- Holds the two shock absorbers that end a vertical arm's travel, up and down, at every cycle.
- Datum: the carriage's face is x 0, the bracket's underside z 0, the absorbers' line y 0.
- Absorbers: M14 × 1.5. One points up at x 43 and takes 730 N downwards; one points down at x 71 and takes 540 N upwards.
- Lines: a 10 mm bundle passes down at x 24 and back up at x 96, where the end bracket of a small energy chain stands on M3 screws at x 108, y ±4.5.
- Neighbours: a cylinder's surface at y −17; the sliding arm at y +19, and the inside of its cover at x 117.
- The carriage takes M6 screws from behind, anywhere within y ±10 and z 0 to 50.
- 300 a year.

Two hammering loads far from the wall make this a short cantilever, and its root decides the shape. The upward stop is the worse: 540 N × 71 mm = 38 N m.

The shelf is 20 mm thick, which also gives the M14 threads their length, and 28 mm wide, which clears cylinder and arm. Its weakest section is at the 13 mm line hole at x 24. There 15 mm of width remains, and 540 N × 47 mm gives about 25 MPa, low enough for years of cycles.

At the root a heel, 16 mm thick, rises to 46 mm. It spreads two rows of M6 screws 32 mm apart, so the moment pulls less than 0.5 kN on each. The threads are 14 mm deep.

I mill it from 6061 bar: outline, holes and threads from above, then the root's threads from the end. It is anodised clear.

CAD program (build123d, mm):

```python
"""Buffer bracket."""

import math
from build123d import *

PX = Vector(1, 0, 0)
PZ = Vector(0, 0, 1)
NZ = -PZ
SIDES = (-1, 1)
CUT = Mode.SUBTRACT
PITCH = {3: 0.5, 4: 0.7, 5: 0.8, 6: 1, 8: 1.25, 10: 1.5, 12: 1.75, 14: 1.5, 16: 2}  # M14 is the shock absorbers' fine thread
TAP_DRILL = {3: 2.5, 4: 3.3, 5: 4.2, 6: 5, 8: 6.8, 10: 8.5, 12: 10.2, 14: 12.5, 16: 14}
BEAM_X = -132
RAIL_SEAT = 25
BLOCK_H = 28
COLLAR_L = 27
CARRIAGE_X, CARRIAGE_T = BEAM_X + RAIL_SEAT + BLOCK_H, 14
CARRIAGE_FACE = CARRIAGE_X + CARRIAGE_T
ARM_Z = 472
BUFFER = Vector(CARRIAGE_FACE, -501, ARM_Z + COLLAR_L)  # bracket of the arm's shock absorbers
BUFFER_H, BUFFER_THREAD, BUFFER_SHOCKS, BUFFER_WAYS = 20, 14, (43, 71), (24, 96)
CHAIN_SCREWS = [(12, s * 4.5) for s in SIDES]
BUFFER_HEEL = (16, 46)
BUFFER_SCREWS = [(BUFFER.Y + s * 8, BUFFER.Z + z) for z in (7, BUFFER_HEEL[1] - 7) for s in SIDES]


def arcs(circles, inset=0):
    """A face bounded by arcs (x, y, radius; negative if hollow) and the tangents between them, anticlockwise."""
    circles = [(Vector(x, y), r - inset) for x, y, r in circles]
    runs = []
    for (a, ra), (b, rb) in zip(circles, circles[1:] + circles[:1]):
        out = (b - a).normalized().rotate(Axis.Z, -math.degrees(math.acos((ra - rb) / (b - a).length)))
        runs.append((a + out * ra, b + out * rb))
    edges = []
    for (start, end), (following, _) in zip(runs, runs[1:] + runs[:1]):
        edges.append(Edge.make_line(start, end))
        if (following - end).length > 1e-6:
            edges.append(Edge.make_tangent_arc(end, end - start, following))
    return Face(Wire(edges))


def outline(corners):
    """A face through corners (x, y), or (x, y, radius) where they are rounded, anticlockwise."""
    points, circles = [Vector(c[0], c[1]) for c in corners], []
    for k, corner in enumerate(corners):
        back, on = (points[k - 1] - points[k]).normalized(), (points[(k + 1) % len(points)] - points[k]).normalized()
        r = corner[2] if len(corner) > 2 else 0
        centre = points[k] + (back + on) * (r / abs(back.cross(on).Z)) if r else points[k]
        circles.append((centre.X, centre.Y, math.copysign(r, on.cross(back).Z)))
    return arcs(circles)


def block(x, y, z, mode=Mode.ADD):
    add(Solid.make_box(max(x) - min(x), max(y) - min(y), max(z) - min(z), Plane((min(x), min(y), min(z)))), mode=mode)


def holes(d, places, way, depth):
    add([Solid.make_cylinder(d / 2, depth, Plane(Vector(at), z_dir=way)) for at in places], mode=CUT)


def tapped(size, places, way, depth):
    """Threads, drilled three pitches deeper: blind, but for the upper M6 pair, whose drill comes out through the 16 mm heel."""
    holes(size, places, way, depth)
    holes(TAP_DRILL[size], places, way, depth + 3 * PITCH[size])


with BuildPart() as bracket:
    extrude(outline([(0, -14), (BUFFER_WAYS[1] + 16, -14, 7), (BUFFER_WAYS[1] + 16, 14, 7), (0, 14)]), BUFFER_H)
    block((0, BUFFER_HEEL[0]), (-14, 14), (0, BUFFER_HEEL[1]))
    holes(14, [(x, 0, 0) for x in BUFFER_SHOCKS], PZ, BUFFER_H)
    holes(13, [(x, 0, 0) for x in BUFFER_WAYS], PZ, BUFFER_H)
    tapped(6, [(0, y - BUFFER.Y, z - BUFFER.Z) for y, z in BUFFER_SCREWS], PX, BUFFER_THREAD)
    tapped(3, [(BUFFER_WAYS[1] + x, y, BUFFER_H) for x, y in CHAIN_SCREWS], NZ, 6)

result = bracket.part
```
